Middle of the frame of a 3 kW wind generator. It holds the wound stator core and has a cover at each end. Positions count back from the front cover's joint face.
- Steel core, 145.08 mm across, from 16 to 140 mm, shrunk in with retaining compound for 200 °C. It must stay centred and hold 143 N m.
- Three 6 × 14 mm pins back up that joint. They point inward at 78 mm, at 5°, 265° and 315°, and reach 4 mm into the core.
- Cover joints at 0 and 160 mm. The covers' spigots are 144.96 mm across and 10 mm long, with O-rings, in line with the core.
- Eight M6 bolts run from cover to cover on a 158 mm circle, every 45° from 22.5°, outside the sealed space.
- 900 W must leave into a 12 m/s wind along the axis.
- Outdoors, −20 to 35 °C; at most 200 mm across.
- 1,500 a year.

Wind along the axis and bolts along the axis both suit one constant section, so I extrude it in 6063-T6 and saw it to 160 mm. Fins and bolt passages then cost no machining.

There are 56 fins, 2 mm thick and 7.5 mm high, in eight bays between ribs that back the passages. The passages are ovals of 7.6 × 10 mm, because an extrusion scatters and twists a little. They leave a 2.7 mm web to the bore, which keeps the bolts out of the sealed space.

The core's seat and both spigot seats are bored to 145 H7 in one chucking, so they share an axis. Between the core's seat and the front spigot's, a 5.5 mm wide shoulder stays at the extruded 142 mm and stops the core. The core is up to 0.08 mm too large; at 120 °C the bore opens by 0.33 mm and lets it in. Cold, the fit is 0.04 to 0.08 mm tight, but the aluminium outgrows the steel by 0.0016 mm per °C, so this grip is gone at 45 to 70 °C, which the frame passes at full load. From there up the retaining compound keeps the core centred, holds the torque and passes the heat. It also seals the pins in their holes. Three 5.98 mm holes with flat spot faces take the pins.

The model, in CadQuery:

```python
"""Housing. The origin is on the shaft's line at mid-length, with z toward the front cover, whose joint face is at z = 80."""

from math import copysign, cos, radians, sin
import cadquery as cq

HOUSING_L = 160
FIN_TIP_D = 179
FIN_ROOT_D = 164
FIN_T = 2
FIN_PITCH = 5  # degrees
FINS_PER_BAY = 7
FIN_TIP_R = 0.5
FIN_ROOT_R = 0.6
BOLTS = 8
BOLT_PITCH = 360 / BOLTS
BOLT_ANGLES = [BOLT_PITCH * (k + 0.5) for k in range(BOLTS)]
BOLT_CIRCLE_R = 79
PASSAGE_H, PASSAGE_W = 7.6, 10  # as extruded: oval, with room for the section's scatter and twist
RIB_D = 13.5
RIB_ROOT_R = 2.5
BORE_D = 145  # H7, stator seat and both spigot seats, bored in one chucking
SHOULDER_D = 142  # as extruded; the stator stops on it
LEAD_IN, LEAD_IN_L = 0.5, 1.5  # at every seat
SPIGOT_L = 10
SPIGOT_SEAT_L = SPIGOT_L + 0.5
STACK_L, STACK_X = 124, 2
STACK_FRONT_X = STACK_X + STACK_L / 2
PIN_L = 14
PIN_ANGLES = (265, 315, 5)  # each through a fin into the back of a tooth
PIN_FACE_D, PIN_FACE_R = 9, 81.5  # the spot faces in the housing
PIN_HOLE_D = 5.98


def polar(radius, angle, z=0):
    return cq.Vector(radius * cos(radians(angle)), radius * sin(radians(angle)), z)


def housing_extrusion(length):
    rib_r = (FIN_TIP_D - RIB_D) / 2
    rib_axes = [polar(rib_r, angle) for angle in BOLT_ANGLES]

    def at_root(edge):
        return abs(edge.Center().Length - FIN_ROOT_D / 2) < 0.01

    def on_rib(edge):
        return min((edge.Center() - axis).Length for axis in rib_axes) < RIB_D / 2 + 0.01

    ribs = (
        cq.Workplane()
        .polarArray(rib_r, BOLT_ANGLES[0], 360, BOLTS)
        .circle(RIB_D / 2)
        .extrude(length / 2, both=True)
    )
    body = cq.Workplane().circle(FIN_ROOT_D / 2).extrude(length / 2, both=True).union(ribs)

    fin = cq.Workplane().box(FIN_TIP_D - FIN_ROOT_D, FIN_T, length).edges("|Z").fillet(FIN_TIP_R).val()
    bay_angle = (FINS_PER_BAY - 1) * FIN_PITCH
    for k in range(BOLTS):
        fins = (
            cq.Workplane()
            .polarArray(FIN_ROOT_D / 2, k * BOLT_PITCH - bay_angle / 2, bay_angle, FINS_PER_BAY)
            .eachpoint(lambda place: fin.moved(place))
        )
        body = body.union(fins)

    body = body.edges("|Z").filter(lambda e: at_root(e) and not on_rib(e)).fillet(FIN_ROOT_R)
    body = body.edges("|Z").filter(lambda e: at_root(e) and on_rib(e)).fillet(RIB_ROOT_R)

    passages = (
        cq.Workplane()
        .polarArray(BOLT_CIRCLE_R, BOLT_ANGLES[0], 360, BOLTS)
        .slot2D(PASSAGE_W, PASSAGE_H, 90)
        .extrude(length / 2, both=True)
    )
    return body.cut(passages)


def bore_seat(d, mouth, floor):
    """From its lead-in to its floor."""
    return [(d / 2 + LEAD_IN, mouth), (d / 2, mouth + copysign(LEAD_IN_L, floor - mouth)), (d / 2, floor)]


end = HOUSING_L / 2
# the stator's seat from the rear, the shoulder, and the front spigot's seat
bore = (
    cq.Workplane("XZ")
    .polyline(
        [
            (0, -end),
            *bore_seat(BORE_D, -end, STACK_FRONT_X),
            (SHOULDER_D / 2, STACK_FRONT_X),
            (SHOULDER_D / 2, end - SPIGOT_SEAT_L),
            *reversed(bore_seat(BORE_D, end, end - SPIGOT_SEAT_L)),
            (0, end),
        ]
    )
    .close()
    .revolve(360, (0, 0, 0), (0, 1, 0))
)
housing = housing_extrusion(HOUSING_L).cut(bore)

# on the lines of the stator's pins, with z outward
for angle in PIN_ANGLES:
    place = cq.Plane(origin=polar(PIN_FACE_R, angle, STACK_X), xDir=(0, 0, -1), normal=polar(1, angle))
    spot_face = cq.Workplane(place).circle(PIN_FACE_D / 2).extrude(PIN_L)
    pin_hole = cq.Workplane(place).circle(PIN_HOLE_D / 2).extrude(-PIN_L)
    housing = housing.cut(spot_face).cut(pin_hole)

result = housing
```
